- Carries one end of a brush roller through the side wall of a pool cleaner and turns it.
- Datum: the wall's inner face; mm, outward positive.
- Wall: bore 11.2 at the inner face, 11.1 at the outer; 6.1 long.
- Roller: its end face is at −8. A cross-shaped peg, 8 × 2.4, stands out to −2.6. The roller shortens by 4.8 for removal, and its spring pushes with 4 to 8 N at work.
- Belt pulley, outside the wall: starts at 6.4, has a 5.1 hole 3.8 deep and two dogs, 2 × 2.4 and 2 long, 4.2 off centre. A 2.9 screw comes through it.
- Belt pull: up to 70 N at 11.1. Torque about 0.1 N m at 41 rpm.
- Pool water and grit, no grease.
- 400,000 a year.

One piece has to be coupling, bearing and pulley seat. Acetal does all three wet, and injection moulding forms the cross.

The cross socket is 4.1 mm deep, less than the roller's 4.8 mm of travel, so the peg comes free when the roller is pushed together. It has 0.2 mm of play a side and a chamfered mouth to find the peg.

An 11 mm journal, 6.7 mm long, runs in the wall with about 0.2 mm of play and 0.6 mm end play. The belt pulls 5 mm outside the wall, so the journal's outer edge carries up to 70 × 11.1 / 6.1 = 127 N. A 20 mm flange takes the roller spring's push against the wall's inner face.

Outside, a 5 mm pilot centres the pulley and two slots take its dogs, so the screw only clamps and carries no torque. The screw's hole runs right through to the cross, cored from the pulley's side. The inner end is a hexagon, 14 mm across flats.

The part in build123d (millimetres):

```python
"""Roller socket. z = 0 is its inner end, 6.7 inside the wall's inner face, and z points outward.
PULLEY_X, SOCKET_X, PEG_END and POD_X count from the cleaner's middle; POD_X is the wall's inner face."""

from math import atan2, cos, degrees, hypot, radians, sin, sqrt, tan
from build123d import *

DRAFT = 1
PLAY = 0.3
CUT = Mode.SUBTRACT
PULLEY_X = 136.4
PULLEY_PILOT_D, PULLEY_PILOT_L = 5, 3.5
SOCKET_X, SOCKET_D = 123.3, 11
PEG_END = 127.4
CROSS_D = 8
CROSS_T = 2.4
POD_X = 130
SOCKET_FLANGE, SOCKET_FLANGE_T = POD_X - PLAY - SOCKET_X, 1.5


def polar(r, angle, about=(0, 0)):
    return about[0] + r * cos(radians(angle)), about[1] + r * sin(radians(angle))


def bearing(a, b):
    return degrees(atan2(b[1] - a[1], b[0] - a[0]))


def outline(points, radius=0):
    """A polygon; a third number rounds that corner, radius rounds the others."""
    area = sum(a[0] * b[1] - b[0] * a[1] for a, b in zip(points, [*points[1:], points[0]]))
    with BuildSketch() as sketch:
        Polygon(*(p[:2] for p in (points if area > 0 else points[::-1])), align=None)
        for x, y, *r in points:
            if r := r[0] if r else radius:
                fillet(sketch.vertices().sort_by_distance((x, y, 0))[0], r)
    return sketch.face()


def oblong(w, h, radius=0, at=(0, 0)):
    return outline([(at[0] + i * w / 2, at[1] + j * h / 2) for i, j in ((-1, -1), (1, -1), (1, 1), (-1, 1))], radius)


def hexagon(flats):
    return outline([polar(flats / sqrt(3), 60 * k) for k in range(6)])


def prism(face, z0, z1, draft=DRAFT):
    """The face at z0, drawn to z1 and narrowing on the way."""
    solid = Solid.extrude(Pos(0, 0, z0) * face, (0, 0, z1 - z0))
    sides = [side for side in solid.faces() if abs(side.normal_at().Z) < 0.5]
    return solid.draft(sides, Plane((0, 0, z0), z_dir=(0, 0, z1 - z0)), draft) if draft else solid


def rod(d, z0, z1, at=(0, 0), draft=DRAFT):
    """A round of diameter d at z0 that narrows toward z1."""
    height = abs(z1 - z0)
    plane = Plane((*at, z0), x_dir=(1, 0, 0), z_dir=(0, 0, z1 - z0))
    return Solid.make_cone(d / 2, d / 2 - height * tan(radians(draft)), height, plane) if draft else Solid.make_cylinder(d / 2, height, plane)


def core_pin(d, root, tip, at=(0, 0)):
    """A hole of diameter d at its tip, which widens by the least draft toward its root."""
    return rod(d, tip, root, at, -0.55)


def turned(profile, at=(0, 0)):
    """A profile of (radius, z) revolved about z."""
    return Pos(*at) * Solid.revolve(Plane.XZ * outline(profile), 360, Axis.Z)


def spigot(d, root, tip, at=(0, 0), lead=0.6):
    """A round of diameter d at its root, with the least draft and a lead-in at its tip."""
    back = lead if tip < root else -lead
    r = d / 2 - abs(tip + back - root) * tan(radians(0.55))
    return turned([(0, root), (d / 2, root), (r, tip + back), (r - lead, tip), (0, tip)], at)


def blend(lower, z0, upper, z1):
    return Solid.make_loft([Pos(0, 0, z0) * lower.outer_wire(), Pos(0, 0, z1) * upper.outer_wire()], ruled=True)


def cross(play=0):
    """The section of a roller's peg, or with play of its socket."""
    long, short = (CROSS_D + play) / 2, (CROSS_T + play) / 2
    return outline([polar(hypot(*point), bearing((0, 0), point) + 90 * k) for k in range(4) for point in ((long, -short), (long, short), (short, short))])


neck, length = SOCKET_FLANGE - SOCKET_FLANGE_T, PULLEY_X - SOCKET_X
with BuildPart() as socket:
    add([prism(hexagon(14), neck, 0), rod(20, neck, SOCKET_FLANGE), spigot(SOCKET_D, SOCKET_FLANGE, length, lead=0.3),
         spigot(PULLEY_PILOT_D, length, length + PULLEY_PILOT_L, lead=0.3)])
    add([prism(cross(0.4), 0, PEG_END - SOCKET_X, 0.5), core_pin(2.2, length + PULLEY_PILOT_L, PEG_END - SOCKET_X)], mode=CUT)
    add([prism(oblong(3, 2.6, 0, (side * 4.5, 0)), length, length - 2.2, 0) for side in (1, -1)], mode=CUT)
    add(blend(cross(1.6), 0, cross(0.2), 0.7), mode=CUT)

result = socket.part
```
